Design the floor of a 10 litre tank for amine hardener. The tank stands on a flat deck over a 172 mm round opening; take the deck's top as datum. A cylindrical wall, 200 mm outside and 2 mm thick, is joined to the floor from above. Four M6 threads in the deck lie on a 222 mm circle at 45° to the machine's axes. At the centre an outlet socket with a 25.8 mm spigot, 3 mm long, is joined from below, its shoulder 30 mm under the datum. The socket carries about 1 kg of valves. A stick-on heating mat, which may reach 70 °C, needs a smooth area underneath. The liquid must run to the outlet. We build 120 tanks a year.

The floor has to drain, seal and carry the tank, so it is one spun piece of 3 mm stainless steel 304. The hardener does not attack it, and it welds to wall and socket. Spinning suits a round shape at 120 a year, needing only a former.

The cone falls 30 mm between 160 and 50 mm diameter, a slope of about 29°. It ends in a small flat with a 26 mm hole for the socket's spigot. Its smooth underside takes the heating mat.

A flat rim, 240 mm across, lies on the deck. The wall stands on it at 200 mm, outside the 172 mm opening, so the weight goes straight into the deck. Four 6.6 mm holes on the 222 mm circle leave the screw heads clear of the wall. The trade-off is a level ledge, 18 mm wide, inside the wall, where some hardener stays behind.

The part in CadQuery (millimetres):

```python
"""Hardener bottom. z = 0 is the upper face of the flat round the outlet; the deck's top, the brief's datum, is z = 27."""

import math
import cadquery as cq

CLEAR = {2.5: 2.9, 3: 3.4, 4: 4.5, 5: 5.5, 6: 6.6, 8: 9}  # ISO 273 medium
HARDENER = dict(y=640, d=200, top=1034, rim=240, cone=160)
BOTTOM_SHEET = 3
BOTTOM_R = 6
CONE_H = 30
CONE_FLAT = 50
RIM_SCREW_INSET = 9
SOCKET_SPIGOT = 26

tank = HARDENER

outlet_r = SOCKET_SPIGOT / 2
flat_r = CONE_FLAT / 2
cone_r = tank["cone"] / 2
rim_r = tank["rim"] / 2

# each bend starts and ends this far from its corner
slope = math.atan2(CONE_H, cone_r - flat_r)
bend = BOTTOM_R * math.tan(slope / 2)
bend_x, bend_z = bend * math.cos(slope), bend * math.sin(slope)
# from the inside of the cone's wall to its outside
wall_x, wall_z = BOTTOM_SHEET * math.sin(slope), -BOTTOM_SHEET * math.cos(slope)

# A spun piece about z, from the line of its inside.
bottom = (
    cq.Workplane("XZ")
    .moveTo(outlet_r, 0)
    .lineTo(flat_r - bend, 0)
    .tangentArcPoint((flat_r + bend_x, bend_z), relative=False)
    .lineTo(cone_r - bend_x, CONE_H - bend_z)
    .tangentArcPoint((cone_r + bend, CONE_H), relative=False)
    .lineTo(rim_r, CONE_H)
    .lineTo(rim_r, CONE_H - BOTTOM_SHEET)
    .lineTo(cone_r + bend, CONE_H - BOTTOM_SHEET)
    .tangentArcPoint((cone_r - bend_x + wall_x, CONE_H - bend_z + wall_z), relative=False)
    .lineTo(flat_r + bend_x + wall_x, bend_z + wall_z)
    .tangentArcPoint((flat_r - bend, -BOTTOM_SHEET), relative=False)
    .lineTo(outlet_r, -BOTTOM_SHEET)
    .close()
    .revolve(360, (0, 0, 0), (0, 1, 0))
)

rim_screws = (
    cq.Workplane("XY", origin=(0, 0, CONE_H))
    .polarArray(rim_r - RIM_SCREW_INSET, 45, 360, 4)
    .circle(CLEAR[6] / 2)
    .extrude(-BOTTOM_SHEET)
)

result = bottom.cut(rim_screws)
```
